The arm of a pipetting robot joins a lifting bracket to a sliding pipette holder, which runs 0.5 mm beside the arm's right face. Taking the axis of the holder's shift lever as zero, y to the rear and z up, the bracket has M4 threads at y 74, z −19, −4 and 11, and 3 mm dowels at y 74, z −27 and 19; the holder's two guides are held by M3 screws at y ±24, z −8 and 0. The lever's shaft has an 8 mm journal and an 11 mm collar 2 mm thick that must not stand proud, and two M4 x 9 ball plungers at z ±8.5 press on the lever from the right. A hand may push down with 20 N at y 0, and the 99 mm tip row must stay level within 0.1 mm; 400 a year, wiped with alcohol.

Level tips matter more here than strength: 20 N x 74 mm on a section 54 mm high and 10 mm thick gives 0.3 MPa, and still less than 1 MPa through the screw holes. The plate is milled from 6061 aluminium, and 10 mm is chosen to hold the 9 mm plungers and a shaft bearing.

Two dowel holes, 46 mm apart and 0.02 mm over size, set the angle, and the three M4 screws only clamp. The worst tilt from that clearance is 0.02 / 46 x 99 = 0.04 mm along the tip row. The screw heads are sunk and leave 5.5 mm to clamp.

The shaft runs directly in the plate, in an 8 mm hole with an 11.3 mm recess, 2 mm deep, that brings the collar flush. This keeps the gap to the holder free.

The plate runs on 40 mm past the front guide. Edges are chamfered 0.5 mm and the surface is anodised for wiping.

The part in CadQuery (millimetres):

```python
"""Arm plate. The lever's axis, which is the brief's zero, lies here at y 0, z 97."""

import cadquery as cq

ROW_Y = 104
BRACKET_Y = (173, 175, 183)
BRACKET_Z = (66, 121, 176)
ARM_X = (-31, -21)
BEVEL = 0.5
GUIDE_Y = 24
GUIDE_Z = (105, 81)
LEVER_Z = 97
JOURNAL_D = 8
COLLAR_T = 2
DETENT_R = 8.5
COLLAR_SEAT = 11.3
ARM_PIN = 3
CLEAR = {2: 2.4, 3: 3.4, 4: 4.5}
GRIP = 5.5
SLIP = 0.02
BOTH = (-1, 1)

# Hole centres as (y, z)
ARM_DOWELS = [(178 - ROW_Y, z) for z in (70, 116)]
BUSH_HOLES = [(side * GUIDE_Y, sum(GUIDE_Z) / 2 + end * 4) for side in BOTH for end in BOTH]
ROW_DETENTS = [(0, LEVER_Z + side * DETENT_R) for side in BOTH]

# Screw centres as (z, y), for the plane that looks along -x
ARM_HOLES = [(z, 178 - ROW_Y) for z in (78, 93, 108)]

back, under, thick = BRACKET_Y[2] - ROW_Y, BRACKET_Z[0], ARM_X[1] - ARM_X[0]

# Corners (y, z, radius)
corners = [
    (-64, under, 2),
    (back, under, 2),
    (back, 120, 2),
    (28, 120, 8),
    (20, 135, 8),
    (-20, 135, 8),
    (-28, 120, 12),
    (-64, 100, 6),
]

arm = (
    cq.Workplane("YZ", origin=(ARM_X[0], 0, 0))
    .polyline([(y, z) for y, z, radius in corners])
    .close()
    .extrude(thick)
)
for y, z, radius in corners:
    corner = cq.selectors.NearestToPointSelector((sum(ARM_X) / 2, y, z))
    arm = arm.edges("|X").edges(corner).fillet(radius)
arm = arm.faces("<X or >X").edges().chamfer(BEVEL)

# Clearance holes for ISO 4762 screws, which clamp the last of the depth
arm = (
    arm.copyWorkplane(cq.Workplane("ZY", origin=(ARM_X[0], 0, 0)))
    .pushPoints(ARM_HOLES)
    .cboreHole(CLEAR[4], 1.5 * 4 + 1.5, thick - GRIP)
)

# Dowels, bushes, detents and the lever's journal with its collar seat
arm = (
    arm.copyWorkplane(cq.Workplane("YZ", origin=(ARM_X[1], 0, 0)))
    .pushPoints(ARM_DOWELS)
    .hole(ARM_PIN + SLIP)
    .pushPoints(BUSH_HOLES)
    .hole(3)
    .pushPoints(ROW_DETENTS)
    .hole(4)
    .pushPoints([(0, LEVER_Z)])
    .cboreHole(JOURNAL_D, COLLAR_SEAT, COLLAR_T)
)

result = arm
```
